The switch compartment on a robot's collision sensor needs a closure that comes off for adjustment. Coordinates are on the compartment's top face, x = 0 at the sensor's body.

- Outline of that face: (0, 16), (-11.5, 16), (-20.5, 7.5), (-32.5, 7.5), (-32.5, -7.5), (-19.8, -7.5), (-19.8, -10.5), (-11.5, -16), (0, -16); all corners but those at x = 0 have a 1.6 mm radius.
- M2 threads at (-14.2, -9.5) and (-4.2, 9.5).
- The cavity begins at x = -7.3. A shallow channel, 3.2 mm wide at y = -4, leads from it to about x = -4 and brings a little leaked air, which must get out.
- The sensor's own face is 1.5 mm higher. Nothing may stand above it.
- The shop is dry but dusty, and nothing but dust and knocks loads the part.
- 600 a year.

With 1.5 mm of height and almost no load, a flat plate is enough. I mill it from 6061-T6 sheet to the outline of the compartment and hard anodise it. At the full 1.5 mm it ends flush with the sensor's face.

Two countersunk M2 screws fit that thickness. Their heads are 3.8 mm across, but a standard M2 head has a short straight rim above its cone, and in a countersink no wider than itself would stand up to 0.3 mm above the sensor's face. So the countersinks are 4.5 mm across and 1.15 mm deep, which takes the heads just below the face and leaves 0.35 mm of plate, enough for a lid with almost no load.

The leaked air leaves by a slit 1 mm wide at x = -5.5. It crosses the end of the channel but lies 1.3 mm outside the cavity's edge, so dust that falls through lands in the channel and not on the switch. The slit runs on to y = -14.9, well beyond the channel. A 0.4 mm chamfer breaks the upper edge.

The model, in build123d:

```python
"""Switch lid."""

from build123d import *

FLAT_W = 32  # width at the sensor's body
BLOCK_L = 32.5
LID_T = 1.5
SHOULDER_X, TAIL_X, TAIL_W = -11.5, -20.5, 15
NOTCH_X, NOTCH_Y = -19.8, -10.5  # the step in the compartment's outline
CORNER_R = 1.6
LID_EDGE = 0.4
LID_SCREWS = [(-14.2, -9.5), (-4.2, 9.5)]
LID_SINK = 4.5  # wider than the 3.8 mm head, so that the rim above its cone sinks in too
LID_HOLE = 2.2
VENT_X, VENT_Y = -5.5, (-14.4, -2.6)
VENT_W = 1


def block_outline():
    with BuildSketch() as outline:
        Polygon((0, FLAT_W / 2), (SHOULDER_X, FLAT_W / 2), (TAIL_X, TAIL_W / 2), (-BLOCK_L, TAIL_W / 2), (-BLOCK_L, -TAIL_W / 2),
                (NOTCH_X, -TAIL_W / 2), (NOTCH_X, NOTCH_Y), (SHOULDER_X, -FLAT_W / 2), (0, -FLAT_W / 2), align=None)
        fillet(outline.vertices().filter_by(lambda v: v.X < 0), CORNER_R)
    return outline.sketch


with BuildPart() as lid:
    extrude(block_outline(), amount=LID_T)
    chamfer(lid.edges().group_by(Axis.Z)[-1], LID_EDGE)
    with Locations(*[(x, y, LID_T) for x, y in LID_SCREWS]):
        CounterSinkHole(LID_HOLE / 2, LID_SINK / 2, counter_sink_angle=90)
    with BuildSketch():
        SlotCenterPoint((VENT_X, sum(VENT_Y) / 2), (VENT_X, VENT_Y[0]), VENT_W)
    extrude(amount=LID_T, mode=Mode.SUBTRACT)  # lets out the leaked air

result = lid.part
```
